An 8.5 kg battery hangs on each outer side of a robot's body; this part carries it. 80 a year.

- Datum: the body's wall, the middle of the tray's length, and the tray's underside.
- M8 threads in the wall: at 0 and ±80 along it, 29 up; at ±154, 110 up.
- Battery: 260 long, 168 wide, its middle 105 from the wall. A strap holds it down by M6 bolts at ±150.
- A rain cover, 335 long, stands inside the tray's rim. Its outer face is 200.6 from the wall and its lower edge 14 up.
- Tyres turn 178 mm from the middle, at both ends.
- An upright plate, 1.9 thick, will be welded into each end. It is 127 high at the wall and 58 at the rail, and its lower corners are clipped by 6.
- Loads: 3 g on the battery; 800 N if somebody steps on the outer edge.
- Rain must drain.

The tray is a bracket fixed along one side, so its upper bolts decide. Battery and foot together turn it by 250 N × 0.105 m + 800 × 0.203 = 189 N m. The bolt rows are 81 mm apart, which makes 2.3 kN, or about 1.2 kN for each upper bolt while the foot is in the middle. A foot at one end puts about 2.2 kN on the bolt there, a tenth of what an M8 of class 8.8 holds.

One blank of 1.9 mm S355, laser-cut and bent twice, gives floor, outer rail and inner wall. The rail is 58 high. The inner wall has the same height except at its ends, where two ears rise to 127 for the upper bolts. These lie only 14 mm from the end plates, so the ears bend little.

At 340 × 203 mm the tray takes the cover inside its rim and stays 8 mm clear of the tyres.

A 196 × 26 slot in the rail lets a socket reach the three lower bolts. The tray is zinc plated after its ends are welded in. No lip crosses the channel's ends, so water can leave through the end plates' clipped corners.

The part in build123d (millimetres):

```python
"""Battery tray. Floor, slotted rail and inner wall, whose two ears are bolted high on the tub, the robot's body. A cheek, the upright end plate, is welded into each end.
The origin is at the underside, midway across the tray: the body's wall lies at y = 101.5, and the rail's outer face at y = -101.5."""

import math
from build123d import *

SHEET = 1.9
SHEET_R = 2
EDGE_BREAK = 0.3
M6_HOLE = 6.6
M8_HOLE = 9
SIDES = (-1, 1)  # left, right
TUB_Y = 165
TUB_Z = 118
TRAY_L, TRAY_Y, TRAY_H, TRAY_SLOT, TRAY_BOLT_Z = 340, 368, 58, (196, 26), 147
TRAY_CHEEK, TRAY_EAR = 127, 34  # height of the cheeks at the tub, and width of the inner wall's ears, which rise with them
TRAY_BOLTS = [*((x, TRAY_BOLT_Z) for x in (-80, 0, 80)), *((end * (TRAY_L / 2 - 16), TUB_Z + TRAY_CHEEK - 17) for end in SIDES)]  # three behind the slot, and one in each ear
TRAY_MID = (TUB_Y + TRAY_Y) / 2
BATTERY_Y = 270
STRAP_BOLT = 150
Z = Vector(0, 0, 1)


def outline(points):
    """A polygon; a third number rounds that corner."""
    corners = [Vector(*p[:2]) for p in points]
    arcs, ends = [], []
    for k, (point, corner) in enumerate(zip(points, corners)):
        if len(point) == 2:
            ends.append((corner, corner))
            continue
        back, on = (corners[k - 1] - corner).normalized(), (corners[(k + 1) % len(corners)] - corner).normalized()
        half, r = math.radians(back.get_angle(on)) / 2, point[2]
        ends.append((corner + back * r / math.tan(half), corner + on * r / math.tan(half)))
        arcs.append(Edge.make_three_point_arc(ends[-1][0], corner + (back + on).normalized() * (r / math.sin(half) - r), ends[-1][1]))
    lines = [Edge.make_line(a[1], b[0]) for a, b in zip(ends, ends[1:] + ends[:1]) if (a[1] - b[0]).length > 1e-6]
    face = Face(Wire(arcs + lines))
    return Sketch([face if face.normal_at().Z > 0 else -face])


def bent(points, thick, radius):
    """The section of a bent strip. Its metal lies left of the line through the points."""
    line = [Vector(p) for p in points]
    ways = [(b - a).normalized() for a, b in zip(line, line[1:])]
    right, left = [], []
    for p, before, after in zip(line, [ways[0], *ways], [*ways, ways[-1]]):
        q = p + Z.cross(before + after) * thick / (1 + before.dot(after))
        turn = before.cross(after).Z
        radii = [(), ()] if abs(turn) < 1e-6 else [(radius + thick,), (radius,)][::1 if turn > 0 else -1]
        right.append((p.X, p.Y, *radii[0]))
        left.append((q.X, q.Y, *radii[1]))
    return outline(right + left[::-1])


def holes(places, d):
    with BuildSketch() as pattern:
        with Locations(*places):
            Circle(d / 2)
    return pattern.sketch


def cut_edges(piece, thick, but=()):
    """Where the two sides of a sheet end: at its outline, its windows and its holes. but: the diameters of holes to leave out."""
    sides = [face for face in piece.faces() if 2 * face.area > thick * sum(edge.length for edge in face.edges())]
    borders = [edge for face in sides for edge in face.edges() if not (edge.is_closed and round(2 * edge.radius, 2) in but)]
    return [edge for edge in borders if borders.count(edge) == 1]


brushed = True

wide, half = TRAY_Y - TUB_Y, TRAY_L / 2
ear = [(half, -1), (half, TRAY_CHEEK), (half - TRAY_EAR, TRAY_CHEEK, 8), (half - TRAY_EAR - 8, TRAY_H, 8)]
with BuildPart() as tray:
    extrude(Plane.YZ * bent([(-wide / 2, TRAY_H), (-wide / 2, 0), (wide / 2, 0), (wide / 2, TRAY_CHEEK)], SHEET, SHEET_R), half, both=True)
    extrude(Plane.XZ * outline([(end * x, z, *corner) for end in SIDES for x, z, *corner in ear[::-end]]), wide, both=True, mode=Mode.INTERSECT)
    with BuildSketch(Plane.XZ):
        with Locations((0, TRAY_BOLT_Z - TUB_Z)):
            RectangleRounded(*TRAY_SLOT, 4)
    extrude(amount=wide, mode=Mode.SUBTRACT)
    extrude(Plane.XZ * holes([(x, z - TUB_Z) for x, z in TRAY_BOLTS], M8_HOLE), -wide, mode=Mode.SUBTRACT)
    extrude(holes([(k * STRAP_BOLT, TRAY_MID - BATTERY_Y) for k in SIDES], M6_HOLE), SHEET, mode=Mode.SUBTRACT)
    if brushed:
        chamfer(cut_edges(tray.part, SHEET), EDGE_BREAK)

result = tray.part
```
